A robot's gear housing is screwed to the chassis by three plastic lugs, each 12.8 mm across and 7.4 mm thick. We need the threaded piece that sits in each lug, on its axis. An M6 screw enters from the chassis side, where a flat pad bears on the lug, and is tightened to 5 N m, about 4.2 kN of pull. The plastic must not carry that clamp load, and the piece must neither turn nor pull out.

When the wheel jams, each lug also takes up to about 115 N sideways, and the weight on the wheel adds about 65 N along the screw. The drives see splashes. We need 120,000 a year.

If the pad rests on plastic, the screw's 4.2 kN creeps away. So the steel runs right through the lug and stands 0.1 mm proud at each end; the pad then bears on metal. With an 8.2 mm body and a 6.6 mm clearance hole in the pad, 18.6 mm² bear the load, which makes 225 MPa and is within what cold-worked C10C bears.

A collar 10 mm across and 2.4 mm thick sits at mid-thickness. Plastic on both sides of it stops the insert from pulling out either way, and a knurl on it stops turning. It leaves 1.4 mm of plastic to the lug's edge. A smooth collar could turn, so the knurl is straight, with 39 V grooves 0.3 mm deep at 0.8 mm pitch, 10 mm across the crests, and the lug's plastic is moulded into them. If a tight thread put the whole 5 N m into the insert, that would be 1,030 N at a radius of 4.85 mm. On 26 mm² of groove flank it makes 40 MPa, which the lug's glass-filled PBT bears.

At 120,000 a year the blank is cold headed with its collar, pierced, knurled, tapped and zinc plated. The end away from the chassis has a 0.7 mm countersink; the chassis end stays flat to keep its full bearing area.

The model, in CadQuery:

```python
"""Insert. Its countersunk end, at the bottom, points away from the chassis; its flat end, at the top, faces the chassis.

Z is the lug's axis, and z = 0 is the lug's face away from the chassis. The thread is not drawn.
"""

import cadquery as cq

LUG_T = 7.4
INSERT_D, INSERT_THREAD, INSERT_SINK = 8.2, 6, 0.7  # M6 for the chassis
INSERT_COLLAR, INSERT_PROUD = (10, 2.4), 0.1  # moulded in by a knurled collar; the chassis bears on the steel
KNURL_GROOVES, KNURL_DEPTH = 39, 0.3  # straight, 90 degree grooves at 0.8 pitch; they stop it turning in the lug


def turned(points):
    """The body of revolution about Z of a half section (radius, z)."""
    return cq.Workplane("XZ").polyline(points).close().revolve(360, (0, 0), (0, 1))


def insert_collar():
    """Half section of the collar by which the piece is anchored in the middle of its lug."""
    low, high, r = (LUG_T - INSERT_COLLAR[1]) / 2, (LUG_T + INSERT_COLLAR[1]) / 2, INSERT_COLLAR[0] / 2
    return [(INSERT_D / 2, low), (r - 0.2, low), (r, low + 0.2), (r, high - 0.2), (r - 0.2, high), (INSERT_D / 2, high)]


r, bore, low, high = INSERT_D / 2, INSERT_THREAD / 2, -INSERT_PROUD, LUG_T + INSERT_PROUD
piece = turned([(bore, low + INSERT_SINK), (bore + INSERT_SINK, low), (r, low), *insert_collar(), (r, high), (bore, high)])

crest, half = INSERT_COLLAR[0] / 2, KNURL_DEPTH + 0.05  # each groove is drawn 0.05 past the crests
groove = (
    cq.Workplane("XY")
    .polyline([(crest - KNURL_DEPTH, 0), (crest + 0.05, -half), (crest + 0.05, half)])
    .close()
    .extrude(LUG_T)  # only the collar reaches out to the grooves
    .val()
)
grooves = cq.Workplane("XY").polarArray(0, 0, 360, KNURL_GROOVES).eachpoint(lambda loc: groove.moved(loc))

result = piece.cut(grooves)
```
